The electronics of a driverless truck sit under a sloping plastic hood, behind an opening of 162 x 350 mm with 12 mm corners. The opening needs a lid that a technician can take off. Positions are from the opening's centre, first across its short side.

- Four rubber M5 well nuts sit in the hood at ±93 and ±140 mm. Their flanges stand 1 mm proud.
- A bridge handle with M5 inserts 94 mm apart, in line across the short side, is centred at (-6, 37) and screwed from behind.
- The hood's surface is flat to 112 mm on the short axis. A keypad begins 203 mm along the long axis.
- It should shed dust and splashes, indoors.
- No load beyond a pull on the handle.
- 150 a year.

A flat lid that laps the opening needs no rebate in the hood and no tool of its own. I rout it from 3 mm ABS sheet on a vacuum table.

It laps the opening by 24 mm all round, so it is 210 x 398 mm with 20 mm corners. The four screws then fall midway in the lap, 12 mm from the opening and 12 mm from the lid's edge. On the long axis the lid ends at 199 mm, 4 mm short of the keypad.

The lid rests on the well nuts' flanges, 1 mm above the hood. That gap has no seal, so the wide lap sheds dust and splashes but not running water.

All six holes are 5.5 mm, four for the lid's screws and two for the handle, so one cutter makes the whole part in one setting.

CAD program (build123d, mm):

```python
"""Hatch lid."""

from build123d import *

CUT = Mode.SUBTRACT


def both(u):
    return (-u, u)


def grid(us, vs):
    return [(u, v) for u in us for v in vs]


def shifted(spots, centre):
    return [(u + centre[0], v + centre[1]) for u, v in spots]


CLEAR = {3: 3.4, 4: 4.5, 5: 5.5, 6: 6.6, 8: 9, 10: 11, 12: 13.5, 16: 17.5}
HATCH = (162, 350)
HATCH_LAP = 24
HATCH_T = 3
HATCH_SCREWS = grid(both(93), both(140))
HANDLE_AT, HANDLE_SCREWS = (-6, 37), grid(both(47), [0])  # on the hatch lid


def holes(spots, d):
    with Locations(*spots):
        Circle(d / 2, mode=CUT)


HATCH_R = 12

with BuildPart() as lid:
    with BuildSketch():
        RectangleRounded(*[size + 2 * HATCH_LAP for size in HATCH], HATCH_R + 8)
        holes(HATCH_SCREWS + shifted(HANDLE_SCREWS, HANDLE_AT), CLEAR[5])
    extrude(amount=HATCH_T)

result = lid.part
```
